Design the winding for one pole of a stepper motor's stator. It must give 65 ampere-turns at 2.5 A and stay under 0.18 ohm at 20 °C.

Take x outward from the motor's axis along the pole, y across it, z up from the stack's rear end face. The insulated pole is 8.1 wide and 32 long, with half-round ends of R4.05. The wire has room from an inner cheek at radius 20.15 to a wall at x = 24.3. The next pole's winding is yours turned by 45° about the motor's axis; leave 2 mm between the two for the winding needle. A circuit board lies from z = 7.6 to 9.2. Both ends are soldered in its 0.8 holes, at (23.6, −4.4) and (23.9, 6.9). The winding runs at up to 130 °C and is varnished. We need 40,000 a year.

65 ampere-turns at 2.5 A makes 26 turns. A mean turn is about 99 mm, so the coil takes 2.6 m of wire. In 0.6 copper that is 0.0175 x 2.6/0.283 = 0.16 ohm; 0.5 wire would give 0.23 and fail.

Enamelled copper, 0.63 over the enamel, is laid in place on the pole, straight through the slots and in half turns over the round ends. Six turns fit in the first layer and five in each of four more, at a pitch of 0.64. An odd number of layers ends at the outer wall, right under its solder hole. The start lies at the inner cheek, so it rises to 6.4, crosses over the end turns and goes up at x = 23.6, with bends of R1. Both tails reach z = 10, which leaves 0.8 above the board to solder. The last layer stays 2.7 from the neighbour's.

The model, in build123d:

```python
"""Coil."""

from math import radians, tan
from build123d import *

STACK_L = 32
POLE_W = 5.8
LINER = 1.1
LINER_PLAY = 0.05
SADDLE_R = POLE_W / 2 + LINER_PLAY + LINER
ENAMELLED_D = 0.63
WIRE_PITCH = 0.64
FIRST_LANE = 20.1
LAYERS = (6, 5, 5, 5, 5)  # turns in each layer, wound outward and inward alternately
TAIL_L, TAIL_OUT, TAIL_RISE, TAIL_BEND_R = 10, 23.6, 6.4, 1  # the start is led over the end turns to the board's rim


def lean(height, angle):
    return height * tan(radians(angle))


def rounded(corners, radius):
    """The straights and arcs along the corners."""
    points, edges = [Vector(corner) for corner in corners], []
    start = points[0]
    for before, corner, after in zip(points, points[1:], points[2:]):
        coming, going = (corner - before).normalized(), (after - corner).normalized()
        back = lean(radius, coming.get_angle(going) / 2)
        if (corner - coming * back - start).dot(coming) < 1e-3:
            raise ValueError(f"no room for the bend at {corner}")
        edges += [Edge.make_line(start, corner - coming * back), Edge.make_tangent_arc(corner - coming * back, coming, corner + going * back)]
        start = corner + going * back
    return [*edges, Edge.make_line(start, points[-1])]


def coil_passes():
    """Where the wire runs through the two slots beside the pole on +x, in the order of winding."""
    passes, x = [], FIRST_LANE
    for layer, turns in enumerate(LAYERS):
        y, advance = SADDLE_R + (layer + 0.5) * WIRE_PITCH, (-1) ** layer * WIRE_PITCH
        for _ in range(turns):
            passes += [(x, -y), (x + advance, y)]
            x += advance
    return passes


START, *_, FINISH = coil_passes()
TAILS = ((TAIL_OUT, START[1]), FINISH)


def coil_way():
    """The wire's straights and bends about the stack's middle; half turns over the saddles join the passes, and both tails point to the rear."""
    passes, end = coil_passes(), STACK_L / 2
    way = rounded([(*TAILS[0], end + TAIL_L), (*TAILS[0], end + TAIL_RISE), (*START, end + TAIL_RISE), (*START, -end)], TAIL_BEND_R)
    for k, (here, there) in enumerate(zip(passes, passes[1:])):
        z = end if k % 2 else -end
        onward = end + TAIL_L if there == FINISH else -z
        way += [Edge.make_tangent_arc((*here, z), (0, 0, z), (*there, z)), Edge.make_line((*there, z), (*there, onward))]
    return way


way = coil_way()
with BuildPart() as coil:
    with BuildSketch(Plane(origin=way[0] @ 0)):
        Circle(ENAMELLED_D / 2)
    sweep(path=Wire(way))

result = coil.part
```
